Part of a cookie press: the rod that a pawl pushes forward step by step, with the dough piston on its front end and a pull knob on its back end. Distances are from the front end.

- Step: 3.5 mm, 35 times in one stroke of 125.5 mm. The pawl works three steps behind the holding catch, and both must always find a hold.
- After the last step, further strokes of the pawl, which travels 5.9 mm, must not feed the rod on.
- Pawl (1.5 mm thick) and catch (1.8 mm) both come from the grip side and are wider than the rod.
- Guides: for a 9 mm square section with 2.5 mm corner radii.
- Piston: snaps on behind a step 15 mm from the front end.
- Knob: plastic, moulded over the last 8 mm, to 204.7 mm.
- Thrust 471 N, and 100 N pull on the knob.
- Under 40 g, rust-free; 200,000 a year.

A solid 9 mm bar would weigh about 128 g, so the rod is a channel bent from 1 mm strip: about 22 mm² × 205 mm, or 35 g. A progressive die punches the teeth on both edges while the strip is flat, then bends it.

The two rows give the pawl 2 × 1 mm of width and 1.3 mm of depth to push on: 471 / 2.6 = about 180 MPa, repeated at every step. I use 420 stainless, hardened to 46 HRC, polished and passivated.

There are 38 teeth: 35 steps and the three between catch and pawl. Each has a square face that takes the thrust and a ramp that lifts pawl and catch. Behind the last tooth the edges stay cut down for 12 mm, so the pawl finds no next tooth.

At the front both edges carry a barb for the piston. At the back, notches and a 1.5 mm hole key the knob; the holes at both ends are also the die's pilots.

The part in FreeCAD (millimetres):

```python
"""Rod."""

import FreeCAD as App
import Part
from FreeCAD import Vector

BARREL_L = 145
FLANGE_T = 4
DISC_T = 0.8
RIM_T = 7
BARREL_Y = FLANGE_T + DISC_T
SEAM_Y = BARREL_Y + BARREL_L + RIM_T
ROD_W, ROD_T, ROD_BEND = 9, 1, 1.5
PITCH, TOOTH_H, LAND, ROOT, RELIEF = 3.5, 1.8, 0.3, 0.9, 12
TEETH, TEETH_LEFT = 38, 24  # in all, so that the catch holds from the first squeeze, and squeezes left as drawn
BARB_AT, KEY_D, KEY_IN = 15, 1.5, 3.5  # the rod's two ends
KNOB_Y = 290
KNOB_GRIP = 8
PISTON_T = 3
ROOT_X = ROD_W / 2 - TOOTH_H
FORWARD = TEETH_LEFT * PITCH + 1.5  # the last squeeze ends short of the disc
PISTON_Y = BARREL_Y + FORWARD
ROD_Y = PISTON_Y + PISTON_T
ROD_L = KNOB_Y + KNOB_GRIP - ROD_Y
PUSHED = 3  # the pawl works this many teeth behind the catch
LAST_TOOTH = SEAM_Y + (PUSHED + TEETH_LEFT - 1) * PITCH - ROD_Y


def rod_edge():
    """The toothed edge, as (x, distance along the rod): neck with the piston's barb, teeth, relief, notch that keys the knob."""
    tip = ROD_W / 2
    edge = [(ROOT_X, 0), (ROOT_X, BARB_AT - 3), (tip, BARB_AT - 0.5), (tip, BARB_AT), (ROOT_X, BARB_AT)]
    for k in reversed(range(TEETH)):
        face = LAST_TOOTH - k * PITCH
        edge += [(ROOT_X, face - PITCH + ROOT), (tip, face - LAND), (tip, face), (ROOT_X, face)]
    edge += [(ROOT_X, LAST_TOOTH + RELIEF), (tip, LAST_TOOTH + RELIEF + 1)]
    key = ROD_L - KEY_IN
    return edge + [(tip, key - 1), (ROOT_X, key - 1), (ROOT_X, key + 1), (tip, key + 1), (tip, ROD_L)]


def round_back(shape, radius):
    """Fillet the two full-length edges along the back, at -x."""
    edges = [e for e in shape.Edges if e.Length > ROD_L - 0.01 and e.CenterOfMass.x < 0]
    return shape.makeFillet(radius, edges)


channel = Part.makeBox(
    ROD_W, ROD_W - 2 * ROD_T, ROD_L, Vector(ROD_T - ROD_W / 2, ROD_T - ROD_W / 2, 0)
)
channel = round_back(channel, ROD_BEND)

# pilot holes for the die
pilots = [
    Part.makeCylinder(KEY_D / 2, ROD_W, Vector(0, 0, z), Vector(-1, 0, 0))
    for z in (KEY_IN, ROD_L - KEY_IN)
]

outline = rod_edge() + [(-ROD_W / 2, ROD_L), (-ROD_W / 2, 0)]
points = [Vector(x, -ROD_W / 2, z) for x, z in outline]
rod = Part.Face(Part.makePolygon(points + points[:1])).extrude(Vector(0, ROD_W, 0))
rod = round_back(rod, ROD_BEND + ROD_T)
rod = rod.cut(channel).cut(pilots)

result = rod
Part.show(result)
```
